This is the driven side of the robot's camera neck, a link with two parallel axes 125 mm apart. Datum: the lower axis; y runs along the link to the upper axis, z up.

A 32 mm hub meets the rail's inner face at the lower axis, and a servo horn of 21 mm meets it at the upper one, both in one plane. Each is held by four M2.5 screws on a 15 mm circle, at 45 degrees to y. They are 30 mm long below, where they first cross 22 mm of hub, and 8 mm long above. Both need about 3 mm of thread in a horn.

A cross web ties this rail to its partner. Its end touches the inner face from y = 57 to 86 and z = −22 to −13, and takes two 2.9 mm tapping screws at y = 63 and 80, z = −17.5.

Each servo gives 4.1 N m at stall. The link is seen from all sides and lifted by a small motor, so weight counts. We make 20 a year.

Both drives bolt to one plane, so flatness matters, and the outline is free-form with pockets on two sides. I mill it from 8 mm of 6061-T6 and anodise it.

At each axis a 22 mm seat is sunk 3 mm from outside. It hides the screw heads and leaves 5 mm, so an M2.5 × 8 puts 3 mm into the horn. The 30 mm screws end with the same 3 mm after the hub. Holes are 2.9 mm.

The ends are about 29 mm high. Between them the lower edge drops to z = −25, which gives the web's end full backing. Its two screws sit in 6.5 mm counterbores, also 3 mm deep.

To save weight, a pocket of 86 × 20 mm is cut 6 mm deep from the inner side, which leaves a smooth 2 mm skin outside. At the pocket's lower end 4.1 N m on a section modulus of about 1,080 mm³ gives under 4 MPa, so the pocket costs nothing that matters.

The part in FreeCAD (millimetres):

```python
"""Neck drive rail."""

import math
import FreeCAD as App
import Part
from FreeCAD import Vector

NECK_LENGTH = 125
NECK_HALF = 56
NECK_GAP = 2
NECK_RAIL = 8
NECK_SUNK = 3
NECK_EYE = 22
NECK_END = 15
NECK_POCKET = (86, 20, 6)
NECK_WEB = (57, 86, -22, -13)
SERVO_CIRCLE = 15
CLEAR = {2.5: 2.9, 3: 3.4}
TAPPING_HEAD = 5.5
X = Vector(1, 0, 0)


def bolt_circle(d, count, start=0):
    angles = [math.radians(start + k * 360 / count) for k in range(count)]
    return [Vector(0, d / 2 * math.cos(a), d / 2 * math.sin(a)) for a in angles]


def outline(points, x):
    """A face at x through rounded corners (y, z, radius)."""
    corners, edges = [], []
    for before, corner, after in zip(points[-1:] + points[:-1], points, points[1:] + points[:1]):
        at, radius = Vector(x, corner[0], corner[1]), corner[2]
        back = (Vector(x, before[0], before[1]) - at).normalize()
        on = (Vector(x, after[0], after[1]) - at).normalize()
        half = back.getAngle(on) / 2
        middle = (back + on).normalize()
        corners.append([at + back * (radius / math.tan(half)),
                        at + middle * (radius / math.sin(half) - radius),
                        at + on * (radius / math.tan(half))])
    for corner, after in zip(corners, corners[1:] + corners[:1]):
        edges.append(Part.Arc(*corner).toShape())
        if (after[0] - corner[-1]).Length > 1e-6:
            edges.append(Part.LineSegment(corner[-1], after[0]).toShape())
    return Part.Face(Part.Wire(edges))


def rect(w, h, radius=0, u=0, v=0):
    return [(u + a * w / 2, v + b * h / 2, radius) for a, b in ((-1, -1), (1, -1), (1, 1), (-1, 1))]


def along_x(points, low, high):
    """Extrudes corners (y, z)."""
    return outline(points, low).extrude(X * (high - low))


def drilled(shape, places, d, depth):
    return shape.cut([Part.makeCylinder(d / 2, depth, p, -X) for p in places])


HORN_SCREWS = bolt_circle(SERVO_CIRCLE, 4, 45)
RAIL_X = NECK_HALF + NECK_GAP
WEB_SCREWS = [Vector(RAIL_X + NECK_RAIL, y, sum(NECK_WEB[2:]) / 2) for y in (NECK_WEB[0] + 6, NECK_WEB[1] - 6)]
RAIL_EYES = [Vector(RAIL_X + NECK_RAIL, y, 0) for y in (0, NECK_LENGTH)]


def rail_outline():
    start, end, low, _ = NECK_WEB
    return [(-NECK_END, -NECK_END + 1, 13), (start - 6, low - 3, 20), (end + 6, low - 3, 20),
            (NECK_LENGTH + NECK_END, -NECK_END + 1, 13), (NECK_LENGTH + NECK_END, NECK_END, 14),
            (-NECK_END, NECK_END, 14)]


def rail_pocket():
    return rect(*NECK_POCKET[:2], 6, NECK_LENGTH / 2, 1)


def neck_rail():
    """One side of the lower neck link, which runs along y; it is hollowed on its inner side."""
    shape = along_x(rail_outline(), RAIL_X, RAIL_X + NECK_RAIL)
    shape = shape.cut(along_x(rail_pocket(), RAIL_X - 1, RAIL_X + NECK_POCKET[2]))
    shape = drilled(shape, RAIL_EYES, NECK_EYE, NECK_SUNK)
    shape = drilled(shape, WEB_SCREWS, TAPPING_HEAD + 1, NECK_SUNK)
    return drilled(shape, WEB_SCREWS, CLEAR[3], NECK_RAIL)


rail = neck_rail()
rail = drilled(rail, [p + q for p in RAIL_EYES for q in HORN_SCREWS], CLEAR[2.5], NECK_RAIL)

result = rail.removeSplitter()
Part.show(result)
```
